- Two of these hold a long guide tube inside a hollow cast arm. A spark-cutting wire runs through the tube, live at up to 100 V; the arm is earthed.
- Datum: the tube's axis. The tube is laminate, 6 mm outside, 4 mm bore.
- The arm's wall has a 10 mm bore square to the tube, on a line through its axis. The bore ends 28 mm from the axis.
- The wall's face is 14 mm from the axis at one post and 9 mm at the other.
- The arm's floor lies about 8 mm below the axis at the first post.
- The tube must be lined up on a taut wire during assembly, then stay put.
- Load: the tube's 30 g or so. Wet with coolant. Need: 600 a year.

Insulation and lasting position in water matter here; strength hardly does. G10 laminate insulates, and epoxy holds it well. It is turned from rod and then cross-drilled.

The head is 11 mm in diameter and carries a 6.1 mm cross hole for the 6 mm tube, which leaves 2.45 mm of wall on each side. It clears the arm's floor by about 2.5 mm.

The shank is 9.94 mm in the 10 mm bore. The 0.03 mm of play all round lets the post be nudged and turned until the tube lies true, and leaves room for the glue film. The shank ends 26 mm from the tube's axis, so at least 12 mm sits in the wall and 2 mm stays free at the bottom. The shoulder at 8 mm clears both wall faces, so the taut wire sets the position and not the raw casting. A small taper leads the end in.

The part in CadQuery (millimetres):

```python
"""Tube post."""

import cadquery as cq

TUBE_SEAT = 6.1
TUBE_POST = (-7, 26)
TUBE_HEAD = (11, 8)
CONTACT_SEAT = 10

r, (tip, end), (head, shoulder) = CONTACT_SEAT / 2 - 0.03, TUBE_POST, TUBE_HEAD

# bonded in with epoxy, with the tube centred on a taut wire
post = (
    cq.Workplane("XZ")
    .polyline([(0, tip), (head / 2, tip), (head / 2, shoulder), (r, shoulder), (r, end - 1), (4.5, end), (0, end)])
    .close()
    .revolve(360, (0, 0), (0, 1))
)
bore = cq.Workplane("YZ").circle(TUBE_SEAT / 2).extrude(head, both=True)

result = post.cut(bore)
```
